Please design one small lug for eight places on a transformer's frame. It stands out level from the face of a steel clamp plate 4.76 mm thick, and is joined to it permanently.

Two lugs lie on the feet, whose tops are 49 mm wide, and two lie under the top braces, which are 50 mm wide. Each of these takes an upright M8 bolt 16 mm from the clamp's face; the washer on the lug is 18 mm across at the feet and 16 mm at the braces. The clamps slide inward while the core is squeezed, before these bolts are tightened, so allow 1.5 mm of movement either way. The other four lugs anchor shipping stays.

The worst load comes in transport, at 1 g along the clamp. Four points join the clamps to the feet, so each takes 378 kg × 9.81 / 4 = 930 N at the bolt.

At eight a unit, we need 4,800 a year.

One flat square, 30 x 30 x 4.76 mm, suits all eight places and fits within the feet and braces. It is laser-cut from S235, which welds to the clamp, then tumbled to take off its sharp edges and zinc-plated with the clamp.

The hole is 11 mm for an M8 bolt. That gives the 1.5 mm of movement either way, and even the 16 mm washer still covers it at the end of its travel.

The hole's centre is 16 mm from the welded edge, so a centred 18 mm washer leaves 7 mm for the weld bead. Beyond the hole there is 8.5 mm of metal.

The transport load bends the lug in its own plane, where it is stiffest. At the clamp's face that is 930 × 16 = 14,900 N mm on 4.76 × 30² / 6 = 714 mm³, or 21 MPa.

The part in FreeCAD (millimetres):

```python
"""Lug. The origin is the middle of the underside; the edge at y = -15 is the one welded to the clamp's face."""

import FreeCAD as App
import Part
from FreeCAD import Vector

PLATE = 4.76
M10_HOLE = 11
LUG = 30
LUG_HOLE_AT = 16
LUG_HOLES = [(0, LUG_HOLE_AT - LUG / 2, M10_HOLE)]

length = LUG
width = LUG
thickness = PLATE
holes = LUG_HOLES

plate = Part.makeBox(length, width, thickness, Vector(-length / 2, -width / 2, 0))
for x, y, d in holes:
    plate = plate.cut(Part.makeCylinder(d / 2, thickness, Vector(x, y, 0)))

result = plate
Part.show(result)
```
